House a frameless motor that drives a robot's wheel through a reducer. Distances run back from the reducer's face, which has a 30 mm pilot bore 3.5 mm deep and four M4 screws on a 76 mm circle, reaching 8 mm past the face. A 6001 bearing, 28 × 8 mm, carries the rotor close to that face. The stator is 70 mm in diameter and lies from 19 to 37 mm; its windings, 66 mm across, stand out 5 mm at each end, with a sensor board to 48 mm. At 54 mm an end shield closes the motor, with a 70 mm spigot 3 mm long and four M3 screws on a 77 mm circle. The leads leave upward in a 10 mm sleeve. The air gap is only 0.6 mm. Peak torque is 2.7 N m. Walls stand 60 mm ahead of and behind the axis. Fan air cools it; 500 are needed a year.

With an air gap of 0.6 mm, the stator and the bearing must share one axis. I turn both seats in one set-up, from the open end. The material is 6061, because it leads the stator's heat out to the air; it is anodised black with the seats masked.

The outside is 84 mm, which leaves a 7 mm wall round the 70 mm bore. The M3 threads for the shield sit in the middle of that wall, with 2 mm on each side. The stator is bonded in against a narrow shoulder at 19 mm. At 2.7 N m the bond carries only 2,700 / (35 × π × 70 × 18) = 0.02 MPa. In front of the shoulder the bore is 67.4 mm, to clear the windings.

An 8 mm floor holds the bearing, and a 3 mm pilot centres the housing on the reducer. The M4 threads are 9 mm deep. The rear threads are turned by 45°, so the 10 mm lead hole, 46 mm back, lies between two of them.

The model, in CadQuery:

```python
"""Motor housing."""

import math
import cadquery as cq

ARM_AT = 190
REDUCER_L = 60
MOTOR_PILOT = 30
MOTOR_PCD = 76
MOTOR_THREAD = 9
MOTOR_AT, MOTOR_D, MOTOR_L, MOTOR_FLOOR = ARM_AT - REDUCER_L, 84, 54, 8
STATOR_D = 70
STATOR_AT, MOTOR_CABLE_AT, SLEEVE_HOLE = MOTOR_AT - 19, 84, 10
SHIELD_PCD = 77
SPIGOT = 3
PITCH = {3: 0.5, 4: 0.7, 5: 0.8, 6: 1, 8: 1.25, 10: 1.5}
TAP_DRILL = {3: 2.5, 4: 3.3, 5: 4.2, 6: 5, 8: 6.8, 10: 8.5}
BEARINGS = {6001: (12, 28, 8, 17.1), 3204: (20, 47, 20.6, 29), 6005: (25, 47, 12, 32)}  # bore, outside, width, inner ring
SLIP = 0.03


def blind_threads(face, pcd, start, size, depth):
    """Tapped holes, drilled three pitches deeper than their thread."""
    drill = TAP_DRILL[size] / 2
    bottom = depth + 3 * PITCH[size]
    point = drill / math.tan(math.radians(59))
    hole = (
        cq.Workplane("XZ")
        .polyline([(0, 0), (size / 2, 0), (size / 2, -depth), (drill, -depth), (drill, -bottom), (0, -bottom - point)])
        .close()
        .revolve(360, (0, 0, 0), (0, 1, 0))
        .val()
    )
    return face.polarArray(pcd / 2, start, 360, 4).eachpoint(lambda loc: hole.moved(loc), True)


def make_motor_housing():
    """z = 0 lies on the reducer, and the motor runs back from it to -z; -y is up in the robot. The stator is bonded in from the open end."""
    _, outside, width, _ = BEARINGS[6001]
    stator = STATOR_AT - MOTOR_AT
    edge = 0.4
    body = MOTOR_D / 2
    pilot = (MOTOR_PILOT - SLIP) / 2
    lip = (outside - 6) / 2
    seat = outside / 2
    stop = (STATOR_D - 2.6) / 2
    bore = (STATOR_D + 0.05) / 2

    # half section, with a lead-in on every outer corner
    housing = (
        cq.Workplane("XZ")
        .polyline([
            (lip + edge, 0), (lip, edge),
            (lip, SPIGOT - edge), (lip + edge, SPIGOT),
            (pilot - edge, SPIGOT), (pilot, SPIGOT - edge),
            (pilot, 0),
            (body - edge, 0), (body, -edge),
            (body, -MOTOR_L + edge), (body - edge, -MOTOR_L),
            (bore + edge, -MOTOR_L), (bore, -MOTOR_L + edge),
            (bore, stator),
            (stop + edge, stator), (stop, stator + edge),
            (stop, -MOTOR_FLOOR),
            (seat + edge, -width), (seat, -width + edge),
            (seat, 0),
        ])
        .close()
        .revolve(360, (0, 0, 0), (0, 1, 0))
    )

    front = cq.Workplane("XY")
    back = cq.Workplane(cq.Plane(origin=(0, 0, -MOTOR_L), xDir=(1, 0, 0), normal=(0, 0, -1)))
    cable = cq.Workplane("XZ", origin=(0, 0, MOTOR_CABLE_AT - MOTOR_AT)).circle(SLEEVE_HOLE / 2).extrude(MOTOR_D)
    return (
        housing
        .cut(blind_threads(front, MOTOR_PCD, 0, 4, MOTOR_THREAD))
        .cut(blind_threads(back, SHIELD_PCD, 45, 3, 9))
        .cut(cable)
    )


result = make_motor_housing()
```
